A horizontal steel barrel holds a stack of plastic chambers, pressed together from its two ends. The same closure is wanted at both ends. It is opened daily by hand, and paste does not normally reach it.

From the barrel's end face:
- The mouth is 122 mm in diameter. The barrel's flange is 155 mm, with a 6.4 mm rim and a 20° rear flank, for a bought DN125 hinged clamp 25 mm wide. The closure needs the matching half.
- 6 mm inside, it presses on a disc spring's 112 mm outer edge at one end, and on a flat acetal block of 119.6 mm at the other.
- At the spring end a 56.5 mm boss comes within 3.8 mm of the end face.
- The force is 15 kN at 20 °C, and up to about 20 kN when rinsed hot.
- A handle with two 11 mm feet, 90 mm apart, is welded outside.
- It may stick, and must then be freed without damage.
- Salty, wet surroundings; 20 a year.

One turned shape serves both ends if it presses through a ring. A 6 mm spigot, 121.8 mm in diameter, centres the lid in the mouth. A 100 mm pocket inside it leaves an annulus that meets the spring's 112 mm edge, or the rim of the acetal block. On the block 20 kN spreads over about 2,850 mm², which is 7 MPa. The pocket also clears the boss, and leaves an 8 mm floor.

The rim copies the barrel's flange: 155 mm, 6.4 mm thick, with a 20° flank, so the clamp pulls both evenly. The outer face is flat over 118 mm, enough for the handle's feet.

For a lid that sticks there is a pry gap behind the rim, 2.5 mm wide and 4 mm deep, and two blind 4 mm holes for a pin spanner. I turn it from 316 bar, for the salt.

CAD program (CadQuery, mm):

```python
"""Lid. Its spigot bears on the far block, or on the stack's spring; no paste reaches it."""

from math import radians, tan
import cadquery as cq

PRY_W, PRY_DEPTH = 2.5, 4  # a gap behind the lid's rim, to lever it out
BARREL_D = 140
MOUTH_D = 122
CLAMP_FLANGE, CLAMP_EDGE, CLAMP_FLANK = 155, 6.4, 20  # DIN 32676 row B DN125, for 139.7 tube: a rim of 5.6, and half the thickness of the usual gasket, which is left out here
CLAMP_ROOT = CLAMP_EDGE + (CLAMP_FLANGE - BARREL_D) / 2 * tan(radians(CLAMP_FLANK))
CLAMP_W = 25
LID_T = 16
LID_FACE = 118
LID_SPIGOT, LID_PLAY, LID_POCKET, LID_FLOOR = 6, 0.2, 100, 8
SPANNER_AT, SPANNER_TURN, SPANNER_D, SPANNER_DEPTH = 62, 133, 4, 7  # two blind holes for a pin spanner, to twist a lid that sticks


def half_section(points):
    """The half section (radius, z) of a turned piece; a point's third number chamfers that corner."""
    corners = []
    for before, p, after in zip(points[-1:] + points, points, points[1:] + points[:1]):
        here = cq.Vector(*p[:2])
        corners += [(here + (cq.Vector(*q[:2]) - here).normalized() * p[2]).toTuple()[:2] for q in (before, after)] if len(p) > 2 else [p]
    return cq.Workplane("XZ").polyline(corners).close()


land, rim = (MOUTH_D - LID_PLAY) / 2, CLAMP_FLANGE / 2
result = (
    half_section([(0, LID_T - LID_FLOOR), (LID_POCKET / 2, LID_T - LID_FLOOR, 2), (LID_POCKET / 2, -LID_SPIGOT, 0.5), (land, -LID_SPIGOT, 1), (land, 0), (rim - PRY_DEPTH, 0), (rim - PRY_DEPTH, PRY_W), (rim, PRY_W),
                  (rim, CLAMP_EDGE), (BARREL_D / 2, CLAMP_ROOT), (BARREL_D / 2, CLAMP_W / 2 - 1), (LID_FACE / 2, LID_T), (0, LID_T)])
    .revolve(360, (0, 0, 0), (0, 1, 0))
    .copyWorkplane(cq.Workplane("XY", origin=(0, 0, LID_T)))
    .polarArray(SPANNER_AT, SPANNER_TURN, 360, 2)
    .hole(SPANNER_D, SPANNER_DEPTH)
)
```
